- Gives a nylon fingertip its grip, both flat on and at the very end.
- Datum: the fingertip's joint pin; y forward, z toward the nail.
- Seat: flat at z −5.0 from y 5.8 to y 13.2, then curving up round the end with a radius of 7.4 mm, through a little over 80°.
- A pocket opens in the seat, 3 mm wide, from y 8 to y 15.8. The drive cord is knotted in it and must be retied without lifting the pad.
- Load: pinching and rubbing; only a few newtons, but all day.
- Water, soap, sunlight.
- 500 a year.

Small things are picked up with the end of the finger, large ones with its underside, so one strip covers both. It starts at y 6, runs 7.2 mm flat and then follows the curve through 80°.

I use EPDM sheet 2 mm thick and 7 mm wide. It is soft enough to mould itself to an edge and does not mind soap or sun. A thicker strip would resist the 7.4 mm bend and pull at its bond.

The window over the knot is 3 mm wide, like the pocket, with 1 mm corners so that it does not tear. It begins at y 8 and ends 17° into the curve, which leaves 2 mm of rubber in each side strip and a full-width band at both ends.

Cut flat, the pad is a strip about 19 mm long with one opening. It needs no mould and is bonded on by hand.

The model, in CadQuery:

```python
"""Tip pad."""

import math
import cadquery as cq

TIE_POCKET = (3, 7.8, 3.2)
PAD_W = 7
PAD_T = 2
TIP_PAD_Y, TIP_PAD_CENTRE, TIP_PAD_R, TIP_PAD_WRAP = 6, (13.2, 2.4), 7.4, 80
TIP_WINDOW_Y, TIP_WINDOW_WRAP = 8, 17  # a window in the tip's pad leaves the cord's knot open
PAD_CORNER = 1


def polar(r, angle):
    return r * math.cos(math.radians(angle)), r * math.sin(math.radians(angle))


def tip_pad_view(inner, outer, start=TIP_PAD_Y, wrap=TIP_PAD_WRAP):
    """Side view of a layer that runs along under the fingertip and curves up round its end."""
    y, z = TIP_PAD_CENTRE
    return (
        cq.Workplane("YZ", origin=(0, y, z))
        .moveTo(start - y, -outer)
        .lineTo(0, -outer)
        .threePointArc(polar(outer, wrap / 2 - 90), polar(outer, wrap - 90))
        .lineTo(*polar(inner, wrap - 90))
        .threePointArc(polar(inner, wrap / 2 - 90), (0, -inner))
        .lineTo(start - y, -inner)
        .close()
    )


window = (
    tip_pad_view(TIP_PAD_R - 1, TIP_PAD_R + PAD_T + 1, TIP_WINDOW_Y, TIP_WINDOW_WRAP)
    .extrude(TIE_POCKET[0] / 2, both=True)
    .edges()
    .filter(lambda edge: abs(edge.tangentAt(0.5).z) > 0.9)
    .fillet(PAD_CORNER)
)
pad = tip_pad_view(TIP_PAD_R, TIP_PAD_R + PAD_T).extrude(PAD_W / 2, both=True).cut(window)

result = pad
```
